- Two of these pins, 323 mm apart, place a removable cell fixture on a welding machine's table. That makes 400 a year.
- Datum: the table's top face.
- Below it, the aluminium table is 8 mm thick, with a reamed 6.00 mm through hole for each pin. Nothing may stand out underneath.
- Above it, the fixture's laminate floor is 16 mm thick. Its slots are 6.2 mm wide, with mouths chamfered by 0.8 mm. The pin must not come out at the top.
- The fixture, up to 11 kg, is set down by hand as much as 2 mm off, and is often lifted askew. It must not jam.
- Sideways load on each pin: up to 280 N when the table runs into its buffers.
- Weld spatter and frequent handling.

Finding the slot and locating the fixture are separate jobs, so the pin has a long cone and a short land. It is turned from 303 stainless bar, which stays clean without plating.

The 6.03 mm shank is pressed into the 6.00 mm hole and ends flush with the table's underside. Its last millimetre tapers, to start it straight.

Above the table only 2.5 mm is cylindrical. There the slot has 0.17 mm of play. The rest tapers to 2 mm at a height of 15 mm, just inside the floor. With the chamfered mouth this catches a fixture up to (7.8 - 2) / 2 = 2.9 mm off. Because the land is so short, a tilted fixture comes free of it before it can wedge.

The 280 N acts about 1.7 mm up: 280 x 1.7 / 21.5 mm³ = 22 MPa.

CAD program (FreeCAD, mm):

```python
"""Locating pin."""

import FreeCAD as App
import Part
from FreeCAD import Vector

LEAD_IN = 0.5
TABLE_T = 8
TAPER_PIN_D = 6.03
LOCATING_PIN = dict(shank=TABLE_T, land=2.5, height=15, tip=2)


def turned(profile):
    """Revolves corners (diameter, z) about the z axis."""
    corners = [Vector(d / 2, 0, z) for d, z in profile]
    face = Part.Face(Part.makePolygon(corners + corners[:1]))
    return face.revolve(Vector(0, 0, 0), Vector(0, 0, 1), 360)


def taper_pin_profile(shank, land, height, tip):
    """From the tip down, as (diameter, z). Only the short land locates, so what is lifted off askew can't wedge."""
    return [(tip, height), (TAPER_PIN_D, land), (TAPER_PIN_D, 2 * LEAD_IN - shank), (TAPER_PIN_D - LEAD_IN, -shank)]


sizes = LOCATING_PIN

result = turned([(0, sizes["height"]), *taper_pin_profile(**sizes), (0, -sizes["shank"])])
Part.show(result)
```
